This part joins a robot's last reducer to a 166 kg welding gun. Heights are from the reducer's output face, angles from the gun's locating pin.

- Reducer: a 150 mm spigot, at least 4 mm high, with ten M8 threads on a 125 mm circle at 60° steps ±10°, less the pair round 0°. An O-ring in its face at 51 mm radius needs a flat cover. Its case is 204 mm across and starts 7 mm back. The case's twelve M8 screw heads, 13 mm across on a 188 mm circle, reach 1 mm past the output face and don't turn with the flange.
- Gun: face at 16 mm with a 160 mm rim; six M10 screws on a 125 mm circle from 30°; a 10 mm pin on that circle; a centring spigot 100 mm across and 7 mm long.
- A cable liner, 64 mm across, is pressed in from behind up to 8 mm. Its collar is 95 × 2.4 mm, with a 2 mm O-ring in front.
- Peak loads: 1,225 N·m turning, 2,450 N·m tilting.
- Guns are changed often, amid spatter and water. 400 a year.

Frequent gun changes wear threads, so I choose 42CrMo4 over aluminium. It is turned, drilled and nickel-plated against water. The M10 threads run through the full 16 mm, 1.6 diameters.

Both screw patterns share the 125 mm circle. The M8 heads sink into 14 mm counterbores, 9 mm deep, which leaves 7 mm of steel under them and nothing above the gun's face. A pair at ±10° would stand 10.9 mm from the pin and cut into its hole, which is why there are only ten. The gap at the pin moves the screws' common centre 12.3 mm away from it, so the screws at ±50° are pulled hardest. They lie 52.5 and 47.9 mm from the two main axes through that centre, about which the squared distances of all ten add up to 14,345 and 23,202 mm². In the worst direction, tilting pulls them with 2,450,000 × √((52.5 / 14,345)² + (47.9 / 23,202)²) = 10,300 N, or 10.3 kN, well within an M8 of grade 12.9.

From behind, a 150 mm recess 4 mm deep centres the flange on the reducer. A 96 mm step takes the liner's collar, a groove takes its O-ring, and the 64 mm bore grips it. In front, the 100 mm recess is 8 mm deep, so the gun's spigot never bottoms. Four small 4 mm holes lie in its floor.

The part in CadQuery (millimetres):

```python
"""Tool flange."""

import math
import cadquery as cq

WRIST_LENGTH = 240
EDGE_BREAK = 0.5
GROOVE = (2.7, 1.55)
CARRIER = 150
SCREW_RING = 62.5
SCREW_GRIP = 7
FLANGE_FACE = WRIST_LENGTH - 224


def polar(radius, angle):
    return (radius * math.cos(math.radians(angle)), radius * math.sin(math.radians(angle)))


def ring(radius, count, start=0, spread=(0,)):
    """Points on a circle: count groups, each with a point at every angle of spread."""
    return [polar(radius, start + 360 * k / count + a) for k in range(count) for a in spread]


def drill(d, depth):
    """A blind hole's tool, from its mouth at the origin down to its conical end."""
    return (
        cq.Workplane("XZ")
        .polyline([(0, 0), (d / 2, 0), (d / 2, -depth), (0, -depth - 0.3 * d)])
        .close()
        .revolve(360, (0, 0), (0, 1))
        .val()
    )


c = EDGE_BREAK
groove_radius = 32 + GROOVE[0]
groove_top = 2.5 + GROOVE[1]

# (radius, z), with every outer corner chamfered
TOOL_FLANGE = [
    (85.5 - c, -4), (85.5, -4 + c),
    (85.5, 7 - c), (85.5 - c, 7),
    (80, 7),
    (80, FLANGE_FACE - c), (80 - c, FLANGE_FACE),
    (50 + c, FLANGE_FACE), (50, FLANGE_FACE - c),
    (50, 8),
    (32 + c, 8), (32, 8 - c),
    (32, groove_top + c), (32 + c, groove_top),
    (groove_radius, groove_top),
    (groove_radius, 2.5 + c), (groove_radius + c, 2.5),
    (48, 2.5),
    (48, c), (48 + c, 0),
    (CARRIER / 2, 0),
    (CARRIER / 2, -4 + c), (CARRIER / 2 + c, -4),
]

pin_drill = drill(10, 11)
recess_drill = drill(4, 2.5)

result = (
    cq.Workplane("XZ")
    .polyline(TOOL_FLANGE)
    .close()
    .revolve(360, (0, 0), (0, 1))
    .copyWorkplane(cq.Workplane("XY", origin=(0, 0, FLANGE_FACE)))
    # screw holes and counterbores
    .pushPoints(ring(SCREW_RING, 6, 0, (-10, 10))[2:])
    .cboreHole(9, 14, FLANGE_FACE - SCREW_GRIP)
    # tool threads
    .pushPoints(ring(SCREW_RING, 6, 30))
    .hole(10)
    # pin hole
    .pushPoints(ring(SCREW_RING, 1))
    .cutEach(lambda loc: pin_drill.moved(loc), True)
    # recess holes
    .copyWorkplane(cq.Workplane("XY", origin=(0, 0, 8)))
    .pushPoints(ring(41, 4, 60))
    .cutEach(lambda loc: recess_drill.moved(loc), True)
)
```
